Our robot charges through two copper bars on its back, at 42 V and up to 5 A. We need the support that holds them and keeps them insulated from the steel frame. Heights are from the base plate's top; depths run forward from the backs of the bars.

The bars are 84 × 11 mm and lie level, centred at 8 and 30 mm. Each has two M3 threads in its back, 20 mm either side of centre. At one of the two, a brass spacer of 4.75 mm diameter and 3 mm length must pass through the support, so that the cable's ring terminal is clamped metal to metal. The base plate's edge is an arc of 216 mm radius, at depth 3 in its middle, and the plate offers two M4 threads at depth 19, 11 mm either side of centre. The dock presses each bar with 20 N. 1,000 a year; it must not feed a fire.

Insulation, stiffness and flame resistance together point to moulded PA6 with 30% glass, V0 grade. Milling it from sheet would mean two pieces or a lot of waste.

It is an angle: a face 66 mm wide, 35.5 mm high and 2.8 mm thick, and a foot reaching 27 mm forward on the base plate. The whole face overhangs the plate's edge, and with it 0.2 mm of the foot in the middle and 2.7 mm at the ends, where the edge curves away. Three gussets tie it to the foot. With 20 N on each bar they see about 0.64 N m, under 2 MPa.

On one side the holes are 3.4 mm for the screws alone. On the other they are 4.95 mm, so the brass spacers pass. The face is 2.8 mm thick so that the spacers, 3 mm long, stand 0.2 mm proud: a 3 mm face moulded 0.1 mm over size would hold the ring terminals off them, and the current would depend on clamped plastic.

Foot and gussets thin toward their ends to release from the mould. Pads 11 mm wide and 3 mm high give the M4 heads a level seat on the sloping foot. Each runs on to the face, because the mould draws along the foot: a pad round the screw alone would stand 0.27 mm above the foot on the side toward the face, and catch. The M4 holes lie across the draw and need a slide from below.

CAD program (FreeCAD, mm):

```python
"""Contact carrier. Insulating angle: its face at y = 0 carries the contacts, its foot lies on the base plate."""

import FreeCAD as App
import Part
from FreeCAD import Vector

CLEAR = {3: 3.4, 4: 4.5, 5: 5.5, 6: 6.6}  # ISO 273 medium clearance holes


def about(centre, points):
    return [(centre[0] + x, centre[1] + y) for x, y in points]


CONTACT_H = 11
CONTACT_ZS = (114, 136)
CONTACT_BACK = 219
CONTACT_SCREW_X = 20
CARRIER_W, CARRIER_T, CARRIER_FOOT, CARRIER_SEAT, CARRIER_SCREWS = 66, 3, 27, 11, [(-11, 200), (11, 200)]
CARRIER_FACE = 2.8  # the 3 mm brass spacers stand 0.2 proud of it
TERMINAL_D = 4.75  # brass spacer between ring terminal and contact
BASE_Z = 100
BASE_T = 6
FLOOR_Z = BASE_Z + BASE_T

high = CONTACT_ZS[1] + CONTACT_H / 2 - FLOOR_Z
carrier = Part.makeBox(CARRIER_W, CARRIER_FACE, high, Vector(-CARRIER_W / 2, -CARRIER_FACE, 0))
for x, d in ((-CONTACT_SCREW_X, CLEAR[3]), (CONTACT_SCREW_X, TERMINAL_D + 0.2)):
    for z in CONTACT_ZS:
        carrier = carrier.cut(Part.makeCylinder(d / 2, CARRIER_FACE, Vector(x, 0, z - FLOOR_Z), Vector(0, -1, 0)))

# makeWedge: xmin, ymin, zmin, z2min, x2min, xmax, ymax, zmax, z2max, x2max
foot = Part.makeWedge(
    -(CARRIER_W - 1) / 2, -CARRIER_FOOT, 0, 0, -CARRIER_W / 2,
    (CARRIER_W - 1) / 2, -CARRIER_FACE, CARRIER_T - 0.6, CARRIER_T, CARRIER_W / 2,
)
parts = [foot]
for x in (3 - CARRIER_W / 2, 0, CARRIER_W / 2 - 3):  # gussets
    parts.append(Part.makeWedge(
        x - 1.5 / 2, 2 - CARRIER_FOOT, 1, 1, x - 2.2 / 2,
        x + 1.5 / 2, -CARRIER_FACE, CARRIER_T + 1, high - 2, x + 2.2 / 2,
    ))
screws = about((0, -CONTACT_BACK), CARRIER_SCREWS)
for x, y in screws:  # screw seats, run on to the face to leave the mould
    parts.append(Part.makeBox(
        CARRIER_SEAT, CARRIER_SEAT / 2 - y - CARRIER_FACE, CARRIER_T,
        Vector(x - CARRIER_SEAT / 2, y - CARRIER_SEAT / 2, 0),
    ))
carrier = carrier.multiFuse(parts).removeSplitter()
for x, y in screws:
    carrier = carrier.cut(Part.makeCylinder(CLEAR[4] / 2, CARRIER_T, Vector(x, y, 0)))

result = carrier
Part.show(result)
```
